The ball of a robot's thumb is a metal frame with two small motors back to back. It needs a rounded skin that also closes both motor pockets. Two a year; one shape must serve both hands.

Datum: the frame's middle, z along the thumb. Between z = −13 and +13 the frame fills ±11.2 mm in x and ±8 mm in y. One pocket opens toward +x, the other toward −x. Beyond z = ±13, joint ears fill ±8 mm in y and stand further out in x. A pair of wires, 0.9 mm across both, enters each pocket near one end, which lies 12.5 mm from the middle; the motor's open gearbox lies at the other.

The skin has to go on from +y after the motors are in. Stay within ±22 mm in x and z, and 15 mm toward +y; on the −y side, nothing may stand out past the frame. It is touched and gripped against, with a few newtons.

I treat it as a solid egg with the frame's shape cut out. Sintered PA12 makes such a form without a mould, and it is dyed dark.

The outside is lofted through ellipses, 38 × 26 mm in the middle and 29 × 21 at the ends, 40 mm long. Everything below y = −8 is cut off, so the shell slides on from the other side and ends flush with the frame. Its two cheeks then cover the pockets, one each, with 0.2 mm of play to the frame in x and z. Sintering strays by about ±0.3 mm. Play of 0.1 mm a side would give only 0.2 mm together, and the shell might not go on; 0.2 mm a side gives 0.4 mm.

Past z = ±12.8 only the cap above y = 8 remains, which leaves the joint ears free. Its long edges would run out to nothing at 30 to 40°, and come out ragged where the thumb is touched. They are trimmed by about 1.2 to 1.7 mm, to where the cap is at least 0.8 mm thick.

The wires go in at two of the cheeks' four ends, and which two differs between left and right. Open notches at all four would leave a hole over each gearbox. So each end is thinned from outside to a skin of 0.8 mm, over the last 2 mm, from y = 1.5 down to the lower edge. The skin has the same 0.2 mm of play to the frame as the rest of the cheek; at the outside of the egg it would stand 5 mm off, and leave the pocket open behind it. At the two corners that take wires, this skin is cut out with a knife before the shell goes on. At the other two it stays, and closes the pocket over the gearbox. So the same piece fits left and right.

The cut has to reach the lower edge: below a closed notch, 6.5 mm of cheek would have to pass the wires on its way down, and would pinch them. Where it is cut, the cheek ends 10.8 mm from the middle, which leaves the wires 1.7 mm to the pocket's end. Play and sintering can take 0.5 mm of that, and the pair needs 0.9 mm. Where the skin stays, it lies deeper than the cheek beside it, by 5.6 mm near the top and 1.4 mm at the lower edge, out of the grip's way. Even 5 N on 5 mm of its free edge, 2 mm out, bend it with only 5 × 2 / (5 × 0.8² / 6) = 19 MPa, under half of what PA12 bears. The shell is bonded on. What then stays open round the wires is closed with hot-melt glue.

CAD program (FreeCAD, mm):

```python
"""Thenar shell. It goes over the frame from outside, and is the lid of both pockets."""

import FreeCAD as App
import Part
from FreeCAD import Vector


def both(size):
    return -size, size


FINGER_MOTOR = dict(face=9.5)
PHALANX = dict(length=44, wide=16, floor=5.2)
THUMB = dict(ball=(12, 45))
THENAR = dict(sections=((0, 19, 13), (11, 17.8, 12.3), (20, 14.6, 10.4)), play=0.2,  # from its middle: level, half height, half width
              cap=(11.7, 7.7), way=(1.5, 2), skin=0.8)  # half width of a cap, at the cheeks and at its end; top and length of the wires' ways, and the skin that closes them


def block(x, y, z):
    return Part.makeBox(max(x) - min(x), max(y) - min(y), max(z) - min(z), Vector(min(x), min(y), min(z)))


t, p = THENAR, PHALANX
lid = THUMB["ball"][1] / 2 - FINGER_MOTOR["face"] - t["play"]
side = p["wide"] / 2
cheek = THUMB["ball"][0] / 2 + p["floor"] + t["play"]
length, sections, cap, way = p["length"], t["sections"], t["cap"], t["way"]

wires = []
for z, high, wide in [(-z, *rest) for z, *rest in sections[:0:-1]] + list(sections):
    wires.append(Part.Wire(Part.Ellipse(Vector(0, 0, z), high, wide).toShape()))
shell = Part.makeLoft(wires, True, False, False, 8)

room = block(both(cheek), both(side), both(lid))
cuts = [block(both(length), (-length, -side), both(length))]
for end in (1, -1):
    cuts.append(block(both(length), both(side), (end * lid, end * length)))
    for flank in (1, -1):
        # a way for the wires, down to the skin on the frame, which is cut out at two corners and stays over the gearboxes
        cuts.append(block((flank * (cheek + t["skin"]), flank * length), (-length, way[0]), (end * (lid - way[1]), end * length)))
        # takes off the feather edges of the cap
        points = [Vector(flank * x, -length, end * z) for x, z in ((cap[0], lid), (cap[1], sections[-1][0]), (cap[1], length), (length, length), (length, lid))]
        cuts.append(Part.Face(Part.makePolygon(points + points[:1])).extrude(Vector(0, 2 * length, 0)))

# one clean tool, so that the flat faces stay whole
result = shell.cut(room.multiFuse(cuts).removeSplitter())
Part.show(result)
```
